Air enters each digit of a rehabilitation glove through this piece, which also anchors the wrist end of a row of bellows. A silicone collar, 13.3 mm outside, 10.1 mm bore and 2.6 mm long, must seal in one end, on an axis 11.5 mm above the cloth. A soft 6 x 4 mm tube arrives on the same axis at the other end. Below are two cloth layers of 2 mm each, to be squeezed by 0.4 mm in all, and then a 1.8 mm plate. On two of the glove's five digits a 1.5 mm strap is pressed in between the layers as well, at both pegs on one and at the wrist-side peg on the other. The plate has two 2.6 mm holes 7 mm apart along the axis, recessed to 5.2 mm across and 0.8 mm deep on the skin side. Pressure runs from -0.6 to 1.3 bar and thrusts with 18 N along the axis. Neighbouring rows lie 18 mm away. We need 100,000 a year.

One PP moulding seals, anchors and connects. The block is D-shaped, flat on the cloth, 16 mm wide and 14 mm long.

The collar goes into a ring groove between a 13 mm socket and a barbed 10.5 mm spigot. Its 1.6 mm wall is squeezed into 1.25 mm, and four ribs stop it 3.25 mm deep. The groove runs on behind the ribs as coring, to keep the walls at about 1 to 1.5 mm. That makes its core slender: about 1.2 mm wide and 12.5 mm long.

The tail has a 4.8 mm barb for the 4 mm tube bore, and a 2.4 mm air way.

Two pegs are moulded on and hot staked into the plate. Their shoulders stand 3.6 mm below the foot, which sets the squeeze. Where the strap lies between, 5.5 mm of cloth goes into the same 3.6 mm: a squeeze of 1.9 mm instead of 0.4 mm, which also pulls on the pegs. Thrust above the cloth tips the block: 18 N x 11.5 mm over 7 mm pulls one peg with up to 30 N. On its 2.4 mm end that is 6.6 MPa in tension.

The model, in FreeCAD:

```python
"""Root mount: a block with one spigot, as make_tip_cap() gives it, and a tail for the feed tube. Its pegs pass through two layers of cloth, which take the thrust of the row of bellows (the chain).

The origin is on the bellows' axis, in the middle of the block's 14 mm. The collar enters at +Z, the tail points to -Z, and the cloth lies toward +Y, at y = 11.5.
The pegs are drawn as staked; staked = False gives them as moulded.
"""

import math
import FreeCAD as App
import Part
from FreeCAD import Vector

MOUNT_W, MOUNT_L, END_L = 16, 7.5, 14
END_R, EDGE_R = 1.5, 0.5
LIFT = 11.5  # the chain's axis above the cloth
WALL, DRAFT, PIN_DRAFT, LEAD_IN, PLAY, INSIDE_R = 1.3, 1, 0.6, 0.3, 0.1, 0.4
MOUNT_WALL, FOOT_ROOM_H = 1, 6.8
SOCKET_D, SPIGOT_D, SPIGOT_BORE = 13, 10.5, 8.4  # socket and spigot squeeze a collar by 13 to 22% all round
SOCKET_L, RIDGE, RIDGE_AT = (MOUNT_L - MOUNT_WALL) / 2, 0.15, 1.3  # the ridge is the spigot's barb
RIVET_D, RIVET_TIP_D, RIVET_HEAD_D, RIVET_HEAD_T, RIVET_PITCH = 3.2, 2.4, 5, 0.8, 7
END_RIVETS = (-RIVET_PITCH / 2, RIVET_PITCH / 2)  # from the middle of a tip cap or root mount
PLATE_T = 1.8
SQUEEZE = 0.4
CLOTH = 2
TUBE_BORE = 4
TAIL_L, BARB_L, BARB = 5.5, 3.2, 1.2
NECK_D = 6.4
OUTLET_D = 2.4

X, Y, Z = Vector(1, 0, 0), Vector(0, 1, 0), Vector(0, 0, 1)


def d_section(inset=0, z=0):
    """A mount seen along the chain: round over the bellows, flat on the cloth."""
    r, top = MOUNT_W / 2 - inset, LIFT - inset
    arc = Part.Arc(Vector(-r, 0, z), Vector(0, -r, z), Vector(r, 0, z)).toShape()
    flats = Part.makePolygon([Vector(r, 0, z), Vector(r, top, z), Vector(-r, top, z), Vector(-r, 0, z)])
    return Part.Wire([arc] + flats.Edges)


def lean_in(length, draft=PIN_DRAFT):
    """What a pin or wall of that length loses a side by its draft."""
    return length * math.tan(math.radians(draft))


def rectangle(width, length, r=0):
    """A rectangle round the origin, with corners of radius r."""
    x, y = width / 2 - r, length / 2 - r
    if not r:
        return Part.makePolygon([Vector(x, y, 0), Vector(-x, y, 0), Vector(-x, -y, 0), Vector(x, -y, 0), Vector(x, y, 0)])
    corners = ((x, y, 0), (-x, y, 90), (-x, -y, 180), (x, -y, 270))
    arcs = [Part.makeCircle(r, Vector(cx, cy, 0), Z, a, a + 90) for cx, cy, a in corners]
    edges = []
    for arc, following in zip(arcs, arcs[1:] + arcs[:1]):
        edges += [arc, Part.makeLine(arc.Vertexes[-1].Point, following.Vertexes[0].Point)]
    return Part.Wire(edges)


def drafted_block(width, length, height, r=0):
    """A block that stands on z = 0 and narrows upward by the pins' draft."""
    lean = lean_in(height)
    top = rectangle(width - 2 * lean, length - 2 * lean, max(r - lean, 0))
    top.translate(Vector(0, 0, height))
    return Part.makeLoft([rectangle(width, length, r), top], True, True)


def turned(*points):
    """A solid of revolution about z, from its (radius, z) points."""
    outline = [Vector(r, 0, z) for r, z in points]
    return Part.Face(Part.makePolygon(outline + outline[:1])).revolve(Vector(), Z, 360)


def core_pin(mouth, inward, d, length):
    """A tapered bore, d wide at the point mouth and running inward from it."""
    return Part.makeCone(d / 2, d / 2 - lean_in(length), length, mouth, inward)


def foot_room(length):
    """What is cored out of a mount's foot from the cloth's side, up to the wall of its air way."""
    room = drafted_block(MOUNT_W - 2 * MOUNT_WALL, length - 2 * MOUNT_WALL, FOOT_ROOM_H, INSIDE_R)
    room.rotate(Vector(), X, 90)
    room.translate(Vector(0, LIFT, 0))
    return room.cut(Part.makeCylinder(SOCKET_D / 2 + MOUNT_WALL, length, Vector(0, 0, -length / 2)))


def socket(face, depth):
    """The ring groove for a collar, round a barbed spigot, in the face at that z. Where it runs on as a coring, four ribs stop the collar."""
    inner, outer, floor, coring = SPIGOT_D / 2, SOCKET_D / 2, face - depth, depth - SOCKET_L
    spigot = [(inner - LEAD_IN - PLAY, face), (inner, face - RIDGE_AT), (inner - RIDGE, face - RIDGE_AT - RIDGE), (inner, face - SOCKET_L + LEAD_IN)]
    groove = turned(*spigot, (inner + lean_in(coring + LEAD_IN), floor), (outer - lean_in(depth), floor), (outer, face - LEAD_IN), (outer + LEAD_IN, face))
    if coring:
        for angle in (45, 135, 225, 315):
            rib = drafted_block(inner, MOUNT_WALL, coring)
            rib.translate(Vector(outer, 0, floor))
            rib.rotate(Vector(), Z, angle)
            groove = groove.cut(rib)
    return groove


def rivet(layers, staked):
    """A peg along z, from the air way's wall through the foot at z = 0 and so many layers of cloth. Its shoulder sets the squeeze, and its end is hot staked in the plate."""
    root, shoulder, tip = (SOCKET_D + MOUNT_WALL) / 2 - LIFT, layers * CLOTH - SQUEEZE, RIVET_TIP_D / 2
    seat = shoulder + PLATE_T - RIVET_HEAD_T
    end = seat + RIVET_HEAD_T * (1 if staked else (RIVET_HEAD_D / RIVET_TIP_D) ** 2)
    head = [(tip, seat), (RIVET_HEAD_D / 2, seat), (RIVET_HEAD_D / 2, end)] if staked else [(tip, end - LEAD_IN), (tip - LEAD_IN, end)]
    return turned((0, root), (RIVET_D / 2 + lean_in(-root), root), (RIVET_D / 2 - lean_in(shoulder), shoulder), (tip, shoulder), *head, (0, end))


def mount_block(length, pegs, layers, staked, end_r=EDGE_R):
    """The outside of a mount, its cored foot, and its pegs on a rib."""
    half = Part.makeLoft([d_section(), d_section(lean_in(length / 2, DRAFT), length / 2)], True, True)
    block = half.fuse(half.rotated(Vector(), Y, 180)).removeSplitter()
    for end, radius in ((-length / 2, end_r), (length / 2, EDGE_R)):
        rim = [e for e in block.Edges if abs(e.CenterOfMass.z - end) < 0.001 and e.CenterOfMass.y < LIFT - 1]
        block = block.makeFillet(radius, rim)
    block = block.cut(foot_room(length))

    rib_y = (SOCKET_D + MOUNT_WALL) / 2
    rib = drafted_block(MOUNT_WALL, length - MOUNT_WALL, LIFT - rib_y - LEAD_IN)
    rib.rotate(Vector(), X, -90)
    rib.translate(Vector(0, rib_y, 0))
    block = block.fuse(rib).removeSplitter()

    for s in pegs:
        peg = rivet(layers, staked)
        peg.rotate(Vector(), X, -90)
        peg.translate(Vector(0, LIFT, s))
        block = block.fuse(peg)
    return block.removeSplitter()


def make_tip_cap(staked=True, layers=1):
    """One spigot, whose bore is blind."""
    block, groove = mount_block(END_L, END_RIVETS, layers, staked, END_R), socket(END_L / 2, END_L - END_R)
    bore = core_pin(Vector(0, 0, END_L / 2), -Z, SPIGOT_BORE, END_L - END_R)
    return block.cut(groove).cut(bore).removeSplitter()


def root_bore():
    """The bore of a root mount's tail, as (mouth, inward direction, diameter, length)."""
    return Vector(0, 0, -END_L / 2 - TAIL_L), Z, OUTLET_D, TAIL_L + END_R


def tail(neck_d, shoulder, bore):
    """A hose tail along z for a tube of that bore: a neck from the origin, a shoulder, and one barb."""
    end, barb = shoulder + TAIL_L, shoulder + TAIL_L - BARB_L
    return turned((0, 0), (neck_d / 2, 0), (neck_d / 2, shoulder), (bore / 2 + PLAY, shoulder), (bore / 2 + PLAY, barb), (BARB * bore / 2, barb), (bore / 2 - PLAY / 2, end), (0, end))


staked = True

cap, nipple = make_tip_cap(staked, layers=2), tail(NECK_D, WALL, TUBE_BORE)
nipple.rotate(Vector(), X, 180)
nipple.translate(Vector(0, 0, WALL - END_L / 2))
root = cap.fuse(nipple).removeSplitter()
root = root.cut(core_pin(*root_bore())).removeSplitter()

result = root
Part.show(result)
```
